In a robot's forearm a 200 W servo motor turns the wrist through a toothed belt. Design the wheel on the motor's shaft. All distances are from the shaft's shoulder toward its free end.

- Shaft: 14 mm across, 26 long, with a 5 mm key and an M4 thread in its end.
- A steel washer, 42 across, is screwed on the end and clamps the wheel. It can serve as a belt rim.
- Belt: HTD 5M, 9 wide, running from 16.75 to 25.75.
- The driven wheel has 25 teeth and must turn 1.25 times slower than the motor.
- The motor's mounting plate reaches out to 11, with a 50 mm hole round the shaft.
- Peak torque 1.9 N·m, up to 4,700 rpm, reversing.
- The belt must go on and off with the wheel in place, and the wheel must fit by hand.
- Yearly need: 300.

25 teeth divided by 1.25 makes 20, a pitch diameter of 31.8 mm. At peak the belt pulls 1.9/0.0159 = 120 N, so aluminium 6061-T6 is strong enough, and it keeps the inertia on the motor low. The blank is turned from bar, the grooves are milled and the keyway is broached.

The belt runs well out from the shoulder, so a slim hub, 22 mm across, reaches back through the plate's hole and seats on the shoulder. The wheel is 27 mm long, 1 mm more than the shaft, so the washer clamps the wheel and not the shaft's end.

Only the inner side has a rim of its own, 1.5 mm thick. The washer is the outer one, and with it off the belt slides on. The toothed width is 11.5 mm, which leaves the belt 1.25 mm on each side.

The keyway is 5.07 mm wide, a free fit for assembly by hand. The clamping takes up the play when the motor reverses. Between keyway and tooth root 3.5 mm of metal is left.

CAD program (CadQuery, mm):

```python
"""J5 motor pulley. z points to the shaft's free end; z = 0 lies 12 mm out from the shaft's shoulder, on which the hub seats at z = -12."""

import math
import cadquery as cq

SHAFT = 14
KEY = (5, 2.3)  # DIN 6885: width, and depth of the keyway in the hub
KEYWAY_D10 = 5.07  # the hubs' keyways have the free fit of DIN 6885, D10 on an h9 key; the end screw clamps each hub, so that it has no backlash
BELT_PITCH = 5
PULLEY_W = 11.5
PULLEY_RIM = 1.5
PULLEY_NOSE = 2
GROOVE_R, GROOVE_DEPTH, GROOVE_FLARE, GROOVE_TIP = 1.65, 2.2, 6, 0.5
TEETH = 20
SHAFT_TIP = 30
SHAFT_END = 18
HUB = SHAFT_TIP - SHAFT_END
HUB_WALL = 4
CHAMFER = 0.3
PULLEY_H = PULLEY_NOSE + PULLEY_RIM + PULLEY_W


def pitch_radius(teeth):
    return BELT_PITCH * teeth / (2 * math.pi)


def pulley_radius(teeth):
    return round(pitch_radius(teeth) - 0.57, 2)


def pulley_blank():
    r, inside = pulley_radius(TEETH), SHAFT / 2
    nose = inside + HUB_WALL
    return (
        cq.Workplane("XZ")
        .polyline([
            (inside + CHAMFER, -HUB),
            (nose, -HUB),
            (nose, PULLEY_NOSE),
            (r + 2.5, PULLEY_NOSE),
            (r + 2.5, PULLEY_NOSE + PULLEY_RIM),
            (r, PULLEY_NOSE + PULLEY_RIM),
            (r, PULLEY_H),
            (inside + CHAMFER, PULLEY_H),
            (inside, PULLEY_H - CHAMFER),
            (inside, -HUB + CHAMFER),
        ])
        .close()
        .revolve(360, (0, 0), (0, 1))
    )


def groove_flank(teeth):
    """One side of the HTD 5M groove on +x: the root, both ends of the flank, and the middle and the end of the rounded tip."""
    r, flare = pulley_radius(teeth), math.radians(GROOVE_FLARE)
    root = cq.Vector(r - GROOVE_DEPTH + GROOVE_R, 0)
    flank = cq.Vector(math.cos(flare), math.sin(flare))
    out = cq.Vector(-math.sin(flare), math.cos(flare))
    beside = root + out * (GROOVE_R + GROOVE_TIP)
    tip = beside + flank * (math.sqrt((r - GROOVE_TIP) ** 2 - beside.dot(out) ** 2) - beside.dot(flank))
    ways = (out * -1, tip.normalized() - out, tip)
    return [root - cq.Vector(GROOVE_R, 0), root + out * GROOVE_R, *(tip + way.normalized() * GROOVE_TIP for way in ways)]


def groove(teeth):
    """The gap that takes a tooth of an HTD 5M belt."""
    root, *left = [(p.x, p.y) for p in groove_flank(teeth)]
    right = [(x, -y) for x, y in left]
    mouth = (left[-1][0] * 1.1, left[-1][1] * 1.1)
    return (
        cq.Workplane("XY", origin=(0, 0, PULLEY_H - PULLEY_W))
        .moveTo(*right[0])
        .threePointArc(root, left[0])
        .lineTo(*left[1])
        .threePointArc(left[2], left[3])
        .lineTo(*mouth)
        .lineTo(mouth[0], -mouth[1])
        .lineTo(*right[3])
        .threePointArc(right[2], right[1])
        .close()
        .extrude(PULLEY_W)
    )


wheel = pulley_blank()

gap = groove(TEETH)
for k in range(TEETH):
    wheel = wheel.cut(gap.rotate((0, 0, 0), (0, 0, 1), 360 * k / TEETH))

keyway = cq.Workplane("XY", origin=(0, 0, -HUB)).box(
    SHAFT / 2 + KEY[1], KEYWAY_D10, HUB + PULLEY_H, centered=(False, True, False)
)

result = wheel.cut(keyway)
```
